A reusable glass sample cell needs a closure that stops about 85 µL of watery liquid from drying out. There is no pressure to hold.

Measure down from the cell's flat top, which is 12.5 mm square with 0.35 mm edge bevels. The mouth is Ø9.8 mm at the rim and narrows to a ground seat of Ø9.15 mm (+0.022/0), straight from 0.67 to 7.5 mm down. Below that the bore is Ø8.5 mm, and the liquid lies some 26 mm down.

Fingers push the closure in and pull it out many times, with 35 N at most, and it must stay put when the cell is upended. Above the top there is 7 mm of room, and nothing may stick out past the cell's sides. It meets water and 70% ethanol at 4 to 60 °C. Quantity: 3,000 a year.

Hand force decides the shape. A solid polyethylene plug only 0.1 mm oversize would need at least 110 N to slide, so this one is hollow, with a wall of about 0.7 mm, and touches the seat only with three thin lips.

Low-density polyethylene is soft, stands ethanol and moulds well. The lips are 0.25 mm thick and Ø9.3 mm, the leading one Ø9.25 mm, all +0.1/0, so they are 0.08 to 0.25 mm larger than the seat. They sit 2.4, 3.9 and 5.4 mm down, all on the straight part. The estimated push is 28 N, still to be tested.

The Ø12 x 1.5 mm head lands on the cell's top as the stop and stays within its sides. Serrations help a twisting grip.

In the mould, two jaws form the upper lips and an unsplit ring the leading one, so no seam crosses that seal. The hollow and nose are drafted, and a dimple sinks the gate mark.

CAD program (build123d, mm):

```python
"""Stopper. Hollow plug, open below; the head's underside lies on z = 0."""

from math import radians, tan
from build123d import *

HEAD_D, HEAD_H, HEAD_R, HEAD_DRAFT = 12, 1.5, 0.1, 3
FLUTES, FLUTE_D, FLUTE_DEPTH = 48, 0.6, 0.15
RECESS_D, RECESS_DEPTH = 9, 0.15
DIMPLE_D, DIMPLE_DEPTH = 3.2, 0.2
SHANK_D, SHANK_L, SHANK_R = 7.6, 7, 0.3
LIP_DS = (9.3, 9.3, 9.25)  # from the head down; each bends back in the seat and presses on it with about 30 N
LIP_FIRST, LIP_PITCH, LIP_T, LIP_R = 2.4, 1.5, 0.25, 0.1
WALL, DRAFT = 0.7, 0.5  # of the hollow shank
LIP_ZS = [-LIP_FIRST - i * LIP_PITCH for i in range(len(LIP_DS))]

shank_r, floor, slope = SHANK_D / 2, HEAD_H - RECESS_DEPTH, tan(radians(DRAFT))
nose = (shank_r - (SHANK_L + LIP_ZS[-1]) * slope, -SHANK_L)
neck, ceiling = (shank_r, 0), (shank_r - WALL - SHANK_L * slope, 0)
rim = (HEAD_D / 2 - HEAD_H * tan(radians(HEAD_DRAFT)), HEAD_H)
with BuildPart() as stopper:
    with BuildSketch(Plane.XZ) as section:
        Polygon((0, 0), ceiling, (shank_r - WALL, -SHANK_L), nose, (shank_r, LIP_ZS[-1]), neck, (HEAD_D / 2, 0),
                rim, (0, HEAD_H), align=None)
        for corner, radius in ((nose, SHANK_R), (neck, SHANK_R), (ceiling, SHANK_R), (rim, HEAD_R)):
            fillet(section.vertices().sort_by_distance(corner)[0], radius)
        for lip_d, z in zip(LIP_DS, LIP_ZS):  # sealing lips
            root = LIP_T / 2 + (lip_d / 2 - shank_r + WALL / 2) * slope
            Polygon((shank_r - WALL / 2, z - root), (lip_d / 2, z - LIP_T / 2),
                    (lip_d / 2, z + LIP_T / 2), (shank_r - WALL / 2, z + root), align=None)
            fillet(section.vertices().sort_by_distance((shank_r, z))[:2], LIP_R)
    revolve(axis=Axis.Z)
    with PolarLocations(HEAD_D / 2 + FLUTE_D / 2 - FLUTE_DEPTH, FLUTES):  # serration
        Cylinder(FLUTE_D / 2, 3 * HEAD_H, rotation=(0, -HEAD_DRAFT, 0), mode=Mode.SUBTRACT)
    with BuildSketch(Plane.XZ):  # recess, and the dimple that sinks the gate
        with BuildLine():
            Polyline((DIMPLE_D / 2, floor), (RECESS_D / 2 - 2 * RECESS_DEPTH, floor), (RECESS_D / 2, HEAD_H),
                     (0, HEAD_H), (0, floor - DIMPLE_DEPTH))
            TangentArc((0, floor - DIMPLE_DEPTH), (DIMPLE_D / 2, floor), tangent=(1, 0))
        make_face()
    revolve(axis=Axis.Z, mode=Mode.SUBTRACT)

result = stopper.part
```
